This is the piece of a micro servo that turns the user's arm, 90° each way, with 0.15 N m for seconds. Heights are from the gearbox floor: a 7-tooth, module 0.4, 25° pinion, 3.76 mm over the tips and 0.73 mm thick at the pitch circle, drives it from 6.0 mm away between 4.65 and 9.00 mm, an idling gear ends below at 4.80 mm, and a 1.20 mm steel shaft, which must turn with this piece to work the position sensor, with a flat 0.35 mm from its axis above 6.15 mm, facing away from the pinion at mid-travel, ends at 8.35 mm. The cover leaves a 5.0 mm radius up to 9.15 mm, then a 4.98 mm bearing up to 10.9 mm, ringed to 9.85 mm by a track of 4.9 mm radius whose ends, ±115.65° from the side opposite the pinion, must stop it at ±100°; standard arms need a 4.8 mm, 20-tooth spline up to 14.1 mm and a 2 mm screw entering 4.1 mm, 1,000,000 times a year.

Wheel, bearing journal and spline share one axis and one torque, so they are one moulding. Acetal suits the greased journal and yields at about 65 MPa. The tooth force at stall is 150/4.6 = 33 N.

The wheel has 23 teeth and is 4.2 mm high, nearly all the height available, to spread that force. A 4.90 mm journal leaves 0.08 mm of play in the cover.

The stop lug stands on teeth opposite the pinion, which never mesh. It is 31.3° wide, so it meets the track's ends at ±100°. It rises 0.7 mm and clears the track's roof by 0.1 mm.

The shaft is pressed into a 1.18 mm bore, 3.5 mm deep. A key with a ramp finds its flat and sets the angle. Above it, 1.05 mm of solid plastic separates this bore from the 1.6 mm screw hole. Five pockets, 2.8 mm deep, core the wheel from below and leave walls of 0.8 to 1.0 mm round them, since a solid wheel would sink and distort its teeth. The sixth place in their ring, under the lug, stays solid for the gate: a lump over 3 mm thick, which may sink, but beside teeth that never mesh.

The model, in CadQuery:

```python
"""Output gear. z = 0 is the wheel's underside, 4.85 mm above the gearbox floor; +x points away from the pinion at mid-travel."""

from math import acos, cos, degrees, pi, radians, sin, tan
import cadquery as cq

COVER_H = 6.6
TURRET_H = 4.3
DRAFT = 0.5
EDGE_R = 0.2
LEAD_IN = 0.15  # at the mouths of small bores
SLOPE = tan(radians(DRAFT))
STAGE_4 = (0.4, 7, 23, 0.03, 0.3, 1.2, 0.7)
PRESSURE_ANGLE, TIP_GAP = 25, 0.05  # contact ratios over 1.2, and still over 1 with every play taken up
TOOTH_FOOT = 0.4  # modules, height of the round root
PRESS = 0.02
SLIP = 0.1
FIRST_FACE, SECOND_FACE, THIRD_FACE, OUTPUT_FACE, WHEEL_GAP = 0.7, 1.1, 2.2, 4.2, 0.2
WELL_R, WELL_D, WELL_DEPTH = 2.3, 1.5, 0.2  # sinks the gate's stub under a wheel, outside its thrust face
CORINGS, CORING_DEPTH = 5, 2.8  # in a ring with the well, under the output wheel
FIRST_Z = 0.25
SECOND_Z = FIRST_Z + FIRST_FACE + WHEEL_GAP
THIRD_Z = SECOND_Z + SECOND_FACE + WHEEL_GAP
OUTPUT_Z = THIRD_Z + THIRD_FACE + WHEEL_GAP
SPLINE_D, SPLINE_ROOT_D, SPLINE_TEETH, SPLINE_PROUD, SPLINE_L = 4.8, 4.3, 20, 3.2, 3.0
SPLINE_CHAMFER, JOURNAL_D = 0.35, 4.9
SPLINE_BORE, SPLINE_BORE_DEPTH = 1.6, 4.7  # for the horn screw, its depth
OUTPUT_H = COVER_H + TURRET_H + SPLINE_PROUD - OUTPUT_Z
SHAFT_D = 1.2  # but plastic this thin yields under the rated torque: a hardened steel axle
SHAFT_GRIP = 3.5
SHAFT_FLAT = 0.35
UPPER_FLAT_L = 2.2
KEY_RAMP = 0.5  # leads a flat onto its key
LUG_R, LUG_H, LUG_HALF = 4.7, 0.7, 360 / STAGE_4[2]  # it stands on teeth that never mesh
KIT_D = 2.0


def polar(radius, angle):
    return radius * cos(radians(angle)), radius * sin(radians(angle))


def sector(inner, outer, half):
    """A piece of a ring about +x."""
    return (
        cq.Workplane()
        .moveTo(*polar(outer, -half))
        .threePointArc((outer, 0), polar(outer, half))
        .lineTo(*polar(inner, half))
        .threePointArc((inner, 0), polar(inner, -half))
        .close()
    )


def involute_gear(module, teeth, backlash, stoutness, addendum, mate_addendum):
    """Outline of a spur gear with fully round roots; a tooth stands on +x."""
    pitch_r, alpha = module * teeth / 2, radians(PRESSURE_ANGLE)
    base_r = pitch_r * cos(alpha)
    tip_r, root_r = pitch_r + module * addendum, pitch_r - module * mate_addendum - TIP_GAP
    foot_r = max(base_r, root_r + TOOTH_FOOT * module)
    thickness = module * (pi / 2 + stoutness) - backlash / 2

    def half(radius):
        roll = acos(min(1, base_r / radius))
        return degrees(thickness / 2 / pitch_r + tan(alpha) - alpha - tan(roll) + roll)

    radii = [foot_r + (tip_r - foot_r) * (k / 4) ** 1.5 for k in range(5)]
    step = 360 / teeth
    outline = cq.Workplane().moveTo(*polar(foot_r, -half(foot_r)))
    for k in range(teeth):
        mid = k * step
        outline = (
            outline.spline([polar(r, mid - half(r)) for r in radii[1:]], includeCurrent=True)
            .threePointArc(polar(tip_r, mid), polar(tip_r, mid + half(tip_r)))
            .spline([polar(r, mid + half(r)) for r in radii[-2::-1]], includeCurrent=True)
            .threePointArc(polar(root_r, mid + step / 2), polar(foot_r, mid + step - half(foot_r)))
        )
    return outline.close()


def wheel(stage):
    module, _, teeth, backlash, stoutness, pinion_addendum, wheel_addendum = stage
    return involute_gear(module, teeth, backlash, -stoutness, wheel_addendum, pinion_addendum)


def serration(crest_d, root_d, ridges):
    """Corners of the section of a spline or a straight knurl."""
    step, points = 360 / ridges, []
    for ridge in range(ridges):
        for share, diameter in ((-0.12, crest_d), (0.12, crest_d), (0.38, root_d), (0.62, root_d)):
            points.append(polar(diameter / 2, (ridge + share) * step))
    return points


def flat_key(mouth, end, grip):
    """Key in a bore that bears on a flat of the sensor shaft, with a ramp at its mouth."""
    face = SHAFT_FLAT - grip
    return (
        cq.Workplane("XZ")
        .polyline([(SHAFT_D / 2, mouth), (SHAFT_D / 2, end), (face, end), (face, mouth + KEY_RAMP)])
        .close()
        .extrude(SHAFT_D / 2, both=True)
    )


# lead-in for the horn
rim = SPLINE_D / 2
lead_in = (
    cq.Workplane("XZ")
    .polyline([
        (rim - SPLINE_CHAMFER, OUTPUT_H),
        (rim + SPLINE_CHAMFER, OUTPUT_H - 2 * SPLINE_CHAMFER),
        (rim + SPLINE_CHAMFER, OUTPUT_H),
    ])
    .close()
    .revolve(360, (0, 0), (0, 1))
)

gear = (
    cq.Workplane("XY", origin=(0, 0, OUTPUT_H))
    .polyline(serration(SPLINE_D, SPLINE_ROOT_D, SPLINE_TEETH))
    .close()
    .extrude(-SPLINE_L)
    .cut(lead_in)
    .union(cq.Workplane().circle(JOURNAL_D / 2).extrude(OUTPUT_H - SPLINE_L))
    .union(wheel(STAGE_4).extrude(OUTPUT_FACE))
)
gear = gear.edges(cq.selectors.NearestToPointSelector((0, 0, OUTPUT_FACE))).fillet(EDGE_R)
gear = gear.union(sector(JOURNAL_D / 4, LUG_R, LUG_HALF).extrude(OUTPUT_FACE + LUG_H))  # stop lug
gear = gear.faces(">Z").workplane().cskHole(SPLINE_BORE, KIT_D + 0.1, 90, depth=SPLINE_BORE_DEPTH)
gear = gear.cut(cq.Workplane().circle((SHAFT_D - PRESS) / 2).extrude(SHAFT_GRIP))  # the shaft's end bears on its floor
gear = gear.edges(cq.selectors.NearestToPointSelector((0, 0, 0))).chamfer(LEAD_IN)
gear = gear.union(flat_key(SHAFT_GRIP - UPPER_FLAT_L + SLIP, SHAFT_GRIP, PRESS / 2))

well = cq.Workplane().center(WELL_R, 0).circle(WELL_D / 2).extrude(WELL_DEPTH)
coring = cq.Solid.makeCone(WELL_D / 2, WELL_D / 2 - CORING_DEPTH * SLOPE, CORING_DEPTH)
pitch = 360 / (CORINGS + 1)
corings = (
    cq.Workplane()
    .polarArray(WELL_R, pitch, pitch * (CORINGS - 1), CORINGS)
    .eachpoint(lambda loc: coring.moved(loc))
)
gear = gear.cut(well).cut(corings)

result = gear
```
